The middle ring of a breath-driven turbine guides air onto a 50 mm disc rotor. The rotor axis is Z, and the ring lies between two lids from Z 3 to Z 32. Each lid has a 59.96 mm spigot that enters it, one up to Z 14.5 and the other down to Z 24.9; the discs turn between them, from Z 15.1 to 23.9. Four M5 bolts on a 90 mm circle, the first at 30° from X, pass through all three. A silicone tube of 10 mm bore must connect at about 162° and drive the rotor anticlockwise, seen from +Z. A second connection, between the bolts at 30° and 120°, drives the rotor the other way. Tube and a soft 9.1 mm plug change places by hand, daily. Air arrives wet, at up to 6 kPa, and water must be able to leave at 270°. We build 20 a year.

Curved air ducts inside a solid ring are easy to print and hard to machine, so the ring is printed in ABS. The 60 mm bore and one joint face are then machined, because both lids are centred by this bore.

Each connection is a smooth stub, 11 mm outside, over which the tube stretches 10%, with an 8.6 mm bore for the plug. Both fit either. The nose tapers to 10.4 mm, which is still 0.4 mm wider than the tube's bore, so a square end would not lead the tube on. A 0.4 mm chamfer round the outside of each end, down to 9.6 mm, does.

Inside, the round bore bends gradually into a nozzle 8 mm high and 5.4 mm wide, almost the height of the discs. It aims at 27 mm radius, in the 5 mm ring between discs and wall, and enters close to a tangent. The two nozzles aim opposite ways round, which reverses the rotor without a valve.

The wall is 8 mm thick, which gives the ducts length to turn in. Four lugs carry the bolts outside it. A 1.5 mm drain at 270° lets each blow push water out.

CAD program (CadQuery, mm):

```python
"""Casing."""

import math
import cadquery as cq

HOUSING_D, HOUSING_H, FLANGE_T = 76, 35, 3
LUG_PCD = 90
LUG_D = 11.5
LUG_ANGLE = 30
LUG_ROOT = (30, 11)
BOLT_HOLE = 5.5
PLENUM_D, CHAMBER_Z = 60, 14.5  # the plenum that fits this housing
SPIGOT_LEAD = 0.5
DRAIN_D, DRAIN_ANGLE, DRAIN_Z = 1.5, 270, CHAMBER_Z + 1  # each blow drives out through it what the discs fling off
STUB_D, STUB_BORE, STUB_ROOT_R, INLET_Z = 11, 8.6, 35, 22
NOZZLE, NOZZLE_AIM_R, NOZZLE_Z, NOZZLE_L, DUCT_BEND = (8, 5.4, 2), 27, 20.5, 18, 4.5  # high, wide, corner radius: 40 mm2; the bend runs so far each side of the stub's root
NOSE_D, NOSE_L, STUB_BLEND = 10.4, 3, 1  # both stubs are smooth, so that one hand pulls the tube off with some 10 N
NOSE_LEAD = 0.4  # chamfer round the nose's end, down to 9.6: it leads on the tube, whose bore is 10
INLETS = [(162, 0, 13, 1), (76, 38, 16, -1)]  # angle, lean, length, sense of the swirl: 1 is anticlockwise seen from +Z, -1 clockwise
INLET_COLLAR = (15, 5)  # diameter and length, at the root of the first stub


def polar(r, angle, z=0):
    a = math.radians(angle)
    return cq.Vector(r * math.cos(a), r * math.sin(a), z)


def outline(plane, high, wide, r):
    """A rectangle with round corners, its height along the plane's x."""
    u, v, m = high / 2, wide / 2, r * (1 - math.sqrt(0.5))
    return (
        cq.Workplane(plane)
        .moveTo(u, v - r)
        .threePointArc((u - m, v - m), (u - r, v))
        .lineTo(r - u, v)
        .threePointArc((m - u, v - m), (-u, v - r))
        .lineTo(-u, r - v)
        .threePointArc((m - u, m - v), (r - u, -v))
        .lineTo(u - r, -v)
        .threePointArc((u - m, m - v), (u, r - v))
        .close()
    )


LUGS = [polar(LUG_PCD / 2, LUG_ANGLE + 90 * k) for k in range(4)]


def housing():
    height = HOUSING_H - 2 * FLANGE_T
    base = cq.Workplane("XY", origin=(0, 0, FLANGE_T))
    body = base.circle(HOUSING_D / 2).extrude(height)

    # the lug's flanks are tangent to its root and tip circles
    root_x, root_r = LUG_ROOT
    tip_x, tip_r = LUG_PCD / 2, LUG_D / 2
    c = (root_r - tip_r) / (tip_x - root_x)
    s = math.sqrt(1 - c**2)
    lug = (
        base.moveTo(root_x + root_r * c, -root_r * s)
        .lineTo(tip_x + tip_r * c, -tip_r * s)
        .threePointArc((tip_x + tip_r, 0), (tip_x + tip_r * c, tip_r * s))
        .lineTo(root_x + root_r * c, root_r * s)
        .close()
        .extrude(height)
    )
    for k in range(4):
        body = body.union(lug.rotate((0, 0, 0), (0, 0, 1), 90 * k))
    return (
        body.edges("|Z")
        .filter(lambda e: abs(math.hypot(e.Center().x, e.Center().y) - HOUSING_D / 2) < 0.01)
        .fillet(2)
        .rotate((0, 0, 0), (0, 0, 1), LUG_ANGLE)
    )


def turned(inlet, points):
    """A round piece on the axis of an inlet stub, from (radius, distance out from the stub's root)."""
    angle, lean, _, _ = inlet
    plane = cq.Plane(polar(STUB_ROOT_R, angle, INLET_Z), (0, 0, 1), polar(1, angle + lean + 90))
    return cq.Workplane(plane).polyline(points).close().revolve(360, (0, 0, 0), (0, 1, 0))


def duct(inlet):
    """Sections from a stub's round bore, through an easy bend, to the nozzle, which meets the plenum on a tangent."""
    angle, lean, _, sense = inlet
    inward = polar(1, angle + lean + 180)
    aim = polar(1, angle + 180 - sense * math.degrees(math.asin(NOZZLE_AIM_R / STUB_ROOT_R)))
    bore, sections = STUB_BORE - 0.2, []
    for t in (k / 4 for k in range(5)):
        z, high, wide, corner = (
            a + (b - a) * t * t * (3 - 2 * t)
            for a, b in zip((INLET_Z, bore, bore, bore / 2 - 0.1), (NOZZLE_Z, *NOZZLE))
        )
        origin = polar(STUB_ROOT_R, angle, z) + (aim * t**2 - inward * (1 - t) ** 2) * DUCT_BEND
        across = cq.Plane(origin, (0, 0, 1), inward * (1 - t) + aim * t)
        sections.append(outline(across, high, wide, corner))
    return sections


DRAIN = cq.Plane(polar(HOUSING_D / 2 + 1, DRAIN_ANGLE, DRAIN_Z), (0, 0, 1), polar(1, DRAIN_ANGLE))
DRAIN_L = (HOUSING_D - PLENUM_D) / 2 + 2

collar = [(0, -1), (INLET_COLLAR[0] / 2, -1), (INLET_COLLAR[0] / 2, INLET_COLLAR[1]), (STUB_D / 2, INLET_COLLAR[1])]
plain = [(0, -2), (STUB_D / 2, -2)]

casing = housing()
for inlet, root in zip(INLETS, (collar, plain)):
    length = inlet[2]
    nose = [
        (STUB_D / 2, length - NOSE_L),
        (NOSE_D / 2, length - NOSE_LEAD),
        (NOSE_D / 2 - NOSE_LEAD, length),
        (0, length),
    ]
    casing = casing.union(turned(inlet, [*root, *nose]))

# the only free curves are those where the stubs meet the housing
casing = casing.edges("%BSPLINE").fillet(STUB_BLEND)

casing = casing.cut(cq.Workplane("XY").circle(PLENUM_D / 2).extrude(HOUSING_H))
casing = (
    casing.edges("%CIRCLE")
    .filter(lambda e: abs(e.radius() - PLENUM_D / 2) < 0.01)
    .chamfer(SPIGOT_LEAD)
)
casing = casing.cut(cq.Workplane("XY").pushPoints(LUGS).circle(BOLT_HOLE / 2).extrude(HOUSING_H))

for inlet in INLETS:
    sections = duct(inlet)
    bend = cq.Solid.makeLoft([section.val() for section in sections])
    casing = casing.cut(cq.Workplane(obj=bend))
    casing = casing.cut(sections[-1].extrude(NOZZLE_L))
    # the stub's bore ends in the drill's point
    r = STUB_BORE / 2
    tip = DUCT_BEND - r / math.tan(math.radians(59))
    casing = casing.cut(turned(inlet, [(0, inlet[2]), (r, inlet[2]), (r, DUCT_BEND), (0, tip)]))

casing = casing.cut(cq.Workplane(DRAIN).circle(DRAIN_D / 2).extrude(-DRAIN_L))

result = casing
```
